A robot's cable conduit leaves the top of its base through a swivel gland. This part carries the gland and closes the opening below it. Datum: gland axis and seating face; x points away from the robot's shoulder.

- Gland: M32 thread with one flat, 15 mm from the axis on the +y side. It must not turn.
- Opening to cover: 45 mm round, with a lobe reaching 27.5 mm toward −y.
- Threads in the base: four M5 at x ±17, y ±23.
- Neighbours: steel stop blocks, 4.76 mm thick, begin 32.6 mm to each side. If the arm overruns, its stop pin drives a block toward the gland, and the plate's edge must back it. The base rises 29 mm toward the shoulder and ends 33 mm the other way.
- The robot's arm sweeps 7 mm above the seating face, over some of the screws.
- The conduit pushes and pulls as the arm moves. It carries 200 V motor cables; the plate has no earth wire and must be earthed through its seat on the base.
- Indoor use; 1,200 a year.

The plate must hold the gland against turning and stay under the passing arm. Laser-cut S235 suits a flat part with one shaped hole. That hole is 32.3 mm across with a flat 15.15 mm from its centre, so the gland drops in one way and keys itself.

I choose 4.76 mm sheet. It leaves 2.24 mm below the arm, too little for ordinary screw heads, so the M5 screws are countersunk. Each countersink is 2.9 mm deep; in 3.04 mm sheet its lower edge would be a sliver.

The outline is 57 × 64.8 mm. It covers the lobe with almost 5 mm to spare and stops 0.2 mm short of the blocks on each side. A block that is struck soon bears on this edge, over its full thickness, as both are 4.76 mm thick. Powder coating protects it, with the earth contact faces masked.

CAD program (CadQuery, mm):

```python
"""Gland plate.

x is measured from the axis of the robot's shoulder, so the gland's axis is at x = 99; z = 0 is the seating face.
"""

import math
import cadquery as cq

J1_LIMIT = 142
THICK = 4.76
CLEAR = {3: 3.4, 4: 4.5, 5: 5.5, 6: 6.6, 8: 9}  # ISO 273 medium
SINK = {3: 6.8, 4: 9.1, 5: 11.3, 6: 13.5}  # for ISO 10642 heads
GLAND_X = 99
STOP_D = 8
J1_STOP_R = 92
J1_BUFFER_BORE, J1_BUFFER_D = 10.2, 22  # eye: bore and diameter
OVERRUN, BUFFER_PLAY = 0.5, 0.2  # degrees from the end of the range to a buffer, and its play in its seat


def j1_overrun(side, way):
    """The point (x, y) on the base so far along the J1 pin's way, from where its axis stands as it meets the buffer."""
    start = math.radians(180 - J1_LIMIT - OVERRUN)
    middle = start - J1_BUFFER_BORE / 2 / J1_STOP_R
    return J1_STOP_R * math.cos(start) + way * math.sin(middle), side * (J1_STOP_R * math.sin(start) - way * math.cos(middle))


J1_EYE = j1_overrun(1, (STOP_D + J1_BUFFER_D) / 2)
GLAND_THREAD = 32
GLAND_FLAT = 15
PANEL_PLAY = 0.3

x0, x1 = 71, 128
half = J1_EYE[1] - J1_BUFFER_D / 2 - BUFFER_PLAY

# the gland's hole has its flat on the +y side
gland_r = (GLAND_THREAD + PANEL_PLAY) / 2
flat_y = GLAND_FLAT + PANEL_PLAY / 2
flat_x = math.sqrt(gland_r**2 - flat_y**2)

result = (
    cq.Workplane("XY")
    .center((x0 + x1) / 2, 0)
    .rect(x1 - x0, 2 * half)
    .extrude(THICK)
    .edges("|Z")
    .fillet(3)
    .faces(">Z")
    .workplane(origin=(GLAND_X, 0, THICK))
    .moveTo(-flat_x, flat_y)
    .threePointArc((0, -gland_r), (flat_x, flat_y))
    .close()
    .cutThruAll()
    .rarray(2 * 17, 2 * 23, 2, 2)
    .cskHole(CLEAR[5], SINK[5], 90)
)
```
